- This piece joins two sliding carriages and carries the turning root shaft of a robot's long flipper. 10 a year.
- Datum: the shaft's axis and the carriages' top faces, z outward.
- Carriages: miniature 12, long, centred at y ±42.5, each with four M3 threads on a 20 mm square, 3.5 deep. They slide ±48 mm along x.
- Shaft: 20 mm, in two drawn-cup needle bearings 20 x 26 x 16.
- Thrust washers, 36 mm across, have their near faces at z −17.5 and z +16.25. Each needs 0.25 mm of play.
- Inward, everything must pass a frame slot 138 long and 40 high.
- A slip ring sits from z +17. Two M3 shoulder screws at y ±32, seated at z +16, keep it from turning.
- Load: 76 N m tilting the shaft toward y, or 101 N m toward x if the track jams.
- Roller axles pass 84 mm from the middle of travel. Outdoors.

The bridge needs a stiff plate and a long bearing hub in one piece, so I mill it from 6061 and anodise it with the seats masked.

The plate is 40 x 116 x 10 mm. At full travel its edge reaches 68 mm, clear of the roller axles. Eight M3 cap screws sit flush in counterbores. Toward y, the tilt loads each carriage with 76,000 / 85 = 894 N; toward x, it twists each with 101 / 2 = 50.5 N m. That is some 40% over the static rating of a long miniature 12 carriage, about 36 N m. No shape of the bridge cures this: the two carriages share the twist whatever joins them, and the brief sets both their size and the load. So I put the choice to the lead engineer before any bridge is made: limit the motors' torque, or fit larger carriages, with new rails and a new bridge. I'd limit the torque, which leaves the parts as they are but costs the track and the flipper some force. A jam must then tilt the shaft with less than 72 N m, since 72 / 2 = 36 N m uses up the whole rating and leaves nothing for shock. The carriages' load test follows that choice.

The hub is 38 mm across, which leaves 1 mm above and below in the 40 mm slot and 2 mm at each end of travel. It runs from z −17.25 to +16, so each washer has its 0.25 mm. That length just takes both cups, sunk 0.3 mm. Their centres are 16.65 mm apart, so each carries about 6.1 kN in the worst case, backed by a 6 mm wall. The bore is 25.97 mm for a press fit, with a lead-in at each end.

On the outside, a 6 mm high pad extends into two narrow ears, which carry the slip ring's threads at the height of the hub's face.

The part in CadQuery (millimetres):

```python
"""Root bridge. Joins the two level carriages, and carries the flipper's root."""

import cadquery as cq

PITCH = {3: 0.5, 4: 0.7, 5: 0.8, 6: 1, 12: 1.75}
CORE = {3: 2.5, 4: 3.3, 5: 4.2, 6: 5, 12: 10.2}
CLEAR = {3: 3.4, 4: 4.5, 5: 5.5, 6: 6.6}
CAP_BORE, CAP_DEEP = 6, 3  # counterbore for ISO 4762 M3
LEAD_IN = 0.5
CUP_TIGHT = 0.03
FRAME_W = 155
FRAME_T = 6
CARRIAGE_H = 13
CARRIAGE_HOLES = 20
RAIL_SEAT = 1  # depth of the groove that aligns a rail
RAIL_Y = 42.5
ROOT_BRIDGE, ROOT_BRIDGE_T, ROOT_HUB_D = (40, 116), 10, 38
ROOT_PAD_H, ROOT_EAR = 6, 9
BEARING_ROOT = (20, 26, 16)
THRUST_WASHER, END_PLAY = (36, 20.2, 1.5), 0.25  # the play at each washer is more than the widths scatter
WEB_T = 10
WEB_GAP = 1
SLIP_RING_HOLES = 64
ROOT_SEAT = BEARING_ROOT[1] - CUP_TIGHT
FRAME_OUT_W = FRAME_W + FRAME_T
ROOT_BRIDGE_W = FRAME_OUT_W - RAIL_SEAT + CARRIAGE_H
ROOT_TOP = ROOT_BRIDGE_T + ROOT_PAD_H
PIN_BRIDGE_W = FRAME_W + RAIL_SEAT - CARRIAGE_H
WEB_W = PIN_BRIDGE_W + WEB_GAP
ROOT_HUB_L = ROOT_BRIDGE_W - WEB_W - WEB_T - THRUST_WASHER[2] - END_PLAY


def four(x, y, at=(0, 0)):
    return [(at[0] + i * x, at[1] + j * y) for i, j in ((-1, -1), (1, -1), (1, 1), (-1, 1))]


ROOT_BRIDGE_HOLES = [p for y in (-RAIL_Y, RAIL_Y) for p in four(CARRIAGE_HOLES / 2, CARRIAGE_HOLES / 2, (0, y))]
SLIP_RING_SCREWS = [(0, -SLIP_RING_HOLES / 2), (0, SLIP_RING_HOLES / 2)]


def seat(body, d):
    """A through bore that something fits at each end, with its lead-ins."""
    return (
        body.copyWorkplane(cq.Workplane("XY", origin=(0, 0, ROOT_TOP)))
        .hole(d)
        .edges("%CIRCLE")
        .filter(lambda e: abs(e.radius() - d / 2) < 0.001)
        .chamfer(LEAD_IN)
    )


def tapped(body, m, depth):
    """A blind thread; the core hole goes three pitches deeper."""
    return body.cboreHole(CORE[m], m, depth, depth + 3 * PITCH[m])


plate = cq.Workplane("XY").rect(*ROOT_BRIDGE).extrude(ROOT_BRIDGE_T).edges("|Z").fillet(5)

# keeps the slip ring from turning, and parts the bearings
top = cq.Workplane("XY", origin=(0, 0, ROOT_BRIDGE_T))
ears = top.slot2D(SLIP_RING_HOLES + ROOT_EAR, ROOT_EAR, 90).extrude(ROOT_PAD_H)
pad = (
    top.circle(ROOT_HUB_D / 2)
    .extrude(ROOT_PAD_H)
    .union(ears)
    .edges("|Z")
    .filter(lambda e: 1 < abs(e.Center().y) < ROOT_HUB_D / 2)
    .fillet(6.5)
)

hub = cq.Workplane("XY").circle(ROOT_HUB_D / 2).extrude(-ROOT_HUB_L)

bridge = seat(plate.union(pad).union(hub), ROOT_SEAT)
bridge = (
    bridge.copyWorkplane(cq.Workplane("XY", origin=(0, 0, ROOT_BRIDGE_T)))
    .pushPoints(ROOT_BRIDGE_HOLES)
    .cboreHole(CLEAR[3], CAP_BORE, CAP_DEEP)
)
screws = bridge.copyWorkplane(cq.Workplane("XY", origin=(0, 0, ROOT_TOP))).pushPoints(SLIP_RING_SCREWS)
bridge = tapped(screws, 3, 9)

result = bridge
```
